- Forms both front fins of a walking robot: rolling it plants one tip and lifts the other.
- It mounts on a servo horn whose level axis is 19 mm above the floor. The horn is 22 mm across, with four M2 threads on a 16 mm circle.
- Behind the horn's face, 12 mm is free along the axis. The horn turns in a fixed wall that starts 2 mm ahead of its face, with screw heads 0.6 mm proud beside the horn.
- A fixed link, 36 mm wide, passes below; its top is 3.6 mm above the floor.
- Each fin should measure 75 to 90 mm from the axis along its length. When level, both tips must clear the floor by at least 4 mm, including a 0.5 mm grip pad glued round each.
- Walking roll is 25° each way, the limit 35°.
- A planted tip carries 2.8 N; a jammed servo gives 1.5 N·m.
- Three pieces a year, for dry floors.

The planted leg should stand upright, so its end bends down with a 25° splay that the 25° walking roll cancels. Each fin is 80 mm along the strip, and with its pad the level tip is 5.5 mm off the floor. The ends are half round, so the tip bears on a curve at any roll.

A jam puts 1,500 / 65.3 = 23 N on a tip. The strip is 8 mm wide and 6 mm thick. Where it leaves the hub's 4 mm blend, the stress is 23 × 48.6 / 48 = 23 MPa. PLA takes that along its strands, with 27 MPa allowed, but not across its layers. I therefore print the bar on its side, and the strands run from hub to tips.

The 26 mm hub clears the link below by 2.4 mm. A 1.2 mm collar centres the horn and stops 0.8 mm short of the wall ahead, and the screws pull on a 4 mm web through drilled holes, with their heads sunk in the rear face.

The model, in FreeCAD:

```python
"""Crossbar. Both fins in one strip. The roll axis is z, and the horn bears on the top face."""

import math
import FreeCAD as App
import Part
from FreeCAD import Vector

HORN_D = 22
HORN_CIRCLE = 16
HORN_HOLES = [(x * HORN_CIRCLE / 2, y * HORN_CIRCLE / 2) for x, y in ((1, 0), (0, 1), (-1, 0), (0, -1))]
FIT = 0.2
LEAD_IN = 0.3
FITTED_HOLE = 2.1
WASHER_BORE = 5.4
PILOT_D = HORN_D + FIT
COLLAR_D = 25.4
PLATE = 5
BAR_WIDTH, BAR_THICK, BAR_TOP, BAR_KNEE, BAR_BEND = 8, 6, 13, 56, 8
LEG_SPLAY, LEG_LENGTH = 25, 22  # each fin is 80 along the strip; level, its tip clears the floor
HUB_D, HUB_BLEND, HUB_COLLAR, HUB_SUNK = 26, 4, 1.2, 4


def sink_from_below(part, places, bore, sunk, hole):
    # Screw holes whose heads are sunk in the rear face, at z = 0, each on a whole flat seat
    for x, y in places:
        part = part.cut(Part.makeCylinder(bore / 2, sunk, Vector(x, y, 0)))
        part = part.cut(Part.makeCylinder(hole / 2, 2 * PLATE, Vector(x, y, 0)))
    return part


def add_horn_seat(part, z, collar, sunk):
    # Pilot collar with its lead-in, and four holes for the AX-12A horn, on the origin
    ring = Part.makeCylinder(COLLAR_D / 2, collar, Vector(0, 0, z))
    ring = ring.cut(Part.makeCylinder(PILOT_D / 2, collar, Vector(0, 0, z)))
    part = add_rib(part, ring)
    return sink_from_below(part, HORN_HOLES, WASHER_BORE, sunk, FITTED_HOLE)


def add_rib(part, rib):
    # A low rib with a lead-in; here it is the round collar that centres the horn
    top = max(e.CenterOfMass.z for e in rib.Edges)
    rib = rib.makeChamfer(LEAD_IN, [e for e in rib.Edges if e.CenterOfMass.z > top - 0.01])
    return part.fuse(rib).removeSplitter()


def polar(centre, radius, angle):
    a = math.radians(angle)
    return centre + Vector(radius * math.cos(a), radius * math.sin(a), 0)


def line(a, b):
    return Part.LineSegment(a, b).toShape()


def arc(centre, radius, start, end):
    points = [polar(centre, radius, a) for a in (start, (start + end) / 2, end)]
    return Part.Arc(*points).toShape()


BAR_LINE = BAR_TOP - BAR_THICK / 2
FIN_TIP = Vector(BAR_KNEE + LEG_LENGTH * math.sin(math.radians(LEG_SPLAY)), BAR_LINE - LEG_LENGTH * math.cos(math.radians(LEG_SPLAY)), 0)

half = BAR_THICK / 2
outer, inner = BAR_BEND + half, BAR_BEND - half
bend = Vector(BAR_KNEE - BAR_BEND * math.tan(math.radians((90 - LEG_SPLAY) / 2)), BAR_LINE - BAR_BEND, 0)

# The blend touches the underside of the bar and the rim of the hub
blend_y = BAR_TOP - BAR_THICK - HUB_BLEND
blend = Vector(math.sqrt((HUB_D / 2 + HUB_BLEND) ** 2 - blend_y ** 2), blend_y, 0)
hub_angle = math.degrees(math.atan2(blend.y, blend.x))

# Right side, from the top of the bar round the fin to the hub
right = [
    arc(bend, outer, 90, LEG_SPLAY),
    line(polar(bend, outer, LEG_SPLAY), polar(FIN_TIP, half, LEG_SPLAY)),
    arc(FIN_TIP, half, LEG_SPLAY, LEG_SPLAY - 180),
    line(polar(FIN_TIP, half, LEG_SPLAY - 180), polar(bend, inner, LEG_SPLAY)),
    arc(bend, inner, LEG_SPLAY, 90),
    line(polar(bend, inner, 90), polar(blend, HUB_BLEND, 90)),
    arc(blend, HUB_BLEND, 90, 180 + hub_angle),
]
left = [e.mirror(Vector(0, 0, 0), Vector(1, 0, 0)) for e in reversed(right)]
top_edge = line(Vector(-bend.x, BAR_TOP, 0), Vector(bend.x, BAR_TOP, 0))
hub_edge = arc(Vector(0, 0, 0), HUB_D / 2, hub_angle, -180 - hub_angle)

outline = Part.Wire([top_edge] + right + [hub_edge] + left)
bar = Part.Face(outline).extrude(Vector(0, 0, BAR_WIDTH))
bar = add_horn_seat(bar, BAR_WIDTH, HUB_COLLAR, HUB_SUNK)

result = bar
Part.show(result)
```
